- Needed: 20,000 a year, for the feed of an outdoor dish antenna.
- Holds a metal subreflector 46 mm ahead of a waveguide's mouth and lets waves of 4.9 to 6.4 GHz through.
- Datum: the mouth's plane, z = 0, with z forward.
- Tube: 44 mm bore, 50 mm outside. A recess in the mouth, 46 mm wide and 2.2 mm deep, is for a 43 x 1.5 mm O-ring.
- Subreflector: flat seat at z = 46, 43 mm across. Six 2 mm thread-forming screws at radius 17 enter 6.2 mm. At its centre a ring, 22 mm across, reaches back 7.5 mm.
- The part and that ring together must match the feed to the tube.
- Wind: 47 N on the subreflector, from any side.
- Sun, frost and rain, -30 to +50 °C. No water may enter the tube or the space round the ring.

The part must pass the wave, carry a screwed-on disc and stay closed to rain. UV-stabilised polycarbonate, injection moulded, does this in one piece.

It is a closed thimble with a 2.2 mm wall. A 12 mm stem, 43.6 mm across, is bonded into the tube, and a 50 mm shoulder on the tube's end sets the 46 mm distance. The mould parts at this shoulder, so no flash crosses the O-ring's seat.

The roof dips into a cup 22.8 mm wide, which clears the ring by 0.4 mm all round. Its depth of 28.5 mm belongs to the match, which is to be tested.

Six bosses join the cup to the outer wall. Their 1.8 mm holes are blind and 7 mm deep, so screws open no path for water. A recess 1.15 mm deep squeezes a 1.5 mm O-ring round the cup by 23%.

Sideways wind gives 47 N x 50 mm = 2.4 N m at the shoulder, about 0.8 MPa in the wall.

CAD program (FreeCAD, mm):

```python
"""Support. A closed thimble with a cup in its roof; z = 0 is the shoulder on the tube's mouth."""

from math import radians, sin, tan
import FreeCAD as App
import Part
from FreeCAD import Vector

DRAFT = 2
LEAN = tan(radians(DRAFT))
TUBE_D = 50
FEED_GAP = 46
STEM_R, STEM_L, SUPPORT_WALL, SHOULDER_T, ROOF_T, PILOT_D, PILOT_DEPTH = 21.8, 12, 2.2, 2.5, 3.2, 1.8, 7
CUP_R, CUP_DEPTH = 11.4, 28.5  # the cup and the subreflector's ring match the feed from 4.9 to 6.4 GHz
CUP_SEAL_D = 27.2
CUP_SEAL_DEPTH = 1.15
SUB_SCREW_R = 17
SUB_SCREWS = 6
Z_AXIS = Vector(0, 0, 1)


def outline(*corners):
    """A face through corners (x, y), or (x, y, radius) where it is rounded."""
    points = [Vector(c[0], 0, c[1]) for c in corners]
    bends = []
    for i, (corner, point) in enumerate(zip(corners, points)):
        if len(corner) == 2:
            bends.append([point])
            continue
        radius = corner[2]
        back = (points[i - 1] - point).normalize()
        ahead = (points[(i + 1) % len(points)] - point).normalize()
        half = back.getAngle(ahead) / 2
        reach = radius / tan(half)
        middle = point + (back + ahead).normalize() * (radius / sin(half) - radius)
        bends.append([point + back * reach, middle, point + ahead * reach])

    edges = []
    for bend, following in zip(bends, bends[1:] + bends[:1]):
        if len(bend) == 3:
            edges.append(Part.Arc(*bend).toShape())
        edges.append(Part.LineSegment(bend[-1], following[0]).toShape())
    return Part.Face(Part.Wire(edges))


def turned(*corners):
    """A body of revolution about z, from corners (r, z)."""
    return outline(*corners).revolve(Vector(0, 0, 0), Z_AXIS, 360)


def polar(shape):
    """Copies of a shape about z, one for each screw."""
    return [shape.rotated(Vector(0, 0, 0), Z_AXIS, i * 360 / SUB_SCREWS) for i in range(SUB_SCREWS)]


inside, roof, floor = STEM_R - SUPPORT_WALL, FEED_GAP - ROOF_T, FEED_GAP - CUP_DEPTH
floor_r, seal_z = CUP_R - CUP_DEPTH * LEAN, FEED_GAP - CUP_SEAL_DEPTH
support = turned((inside + 0.2, -STEM_L), (STEM_R - 0.15, -STEM_L, 0.8), (STEM_R, 0), (TUBE_D / 2, 0), (TUBE_D / 2, SHOULDER_T, 0.8),
                 (STEM_R + 0.1, SHOULDER_T, 1), (STEM_R - 0.4, FEED_GAP, 1), (CUP_SEAL_D / 2, FEED_GAP), (CUP_SEAL_D / 2, seal_z), (CUP_R, seal_z),
                 (floor_r, floor, 1), (0, floor), (0, floor - SUPPORT_WALL), (floor_r + SUPPORT_WALL, floor - SUPPORT_WALL, 3),
                 (CUP_R + SUPPORT_WALL, roof, 1), (inside - 0.5, roof, 1))

# bosses, run into both walls
boss_x, boss_z, boss_h = SUB_SCREW_R - 0.5, FEED_GAP - PILOT_DEPTH - 1.5, PILOT_DEPTH - 1
half_l, half_w = 7.5 / 2, 4 / 2
flare = boss_h * tan(radians(1))
boss = Part.makeWedge(
    boss_x - half_l, boss_z, -half_w, -half_w - flare, boss_x - half_l - flare,
    boss_x + half_l, boss_z + boss_h, half_w, half_w + flare, boss_x + half_l + flare,
)
boss = boss.rotated(Vector(0, 0, 0), Vector(1, 0, 0), 90)  # a wedge rises along y
bosses = polar(boss)

pilot = Part.makeCone(PILOT_D / 2 - 0.08, PILOT_D / 2, PILOT_DEPTH, Vector(SUB_SCREW_R, 0, FEED_GAP - PILOT_DEPTH))
pilots = polar(pilot)

result = support.fuse(bosses).cut(pilots)
Part.show(result)
```
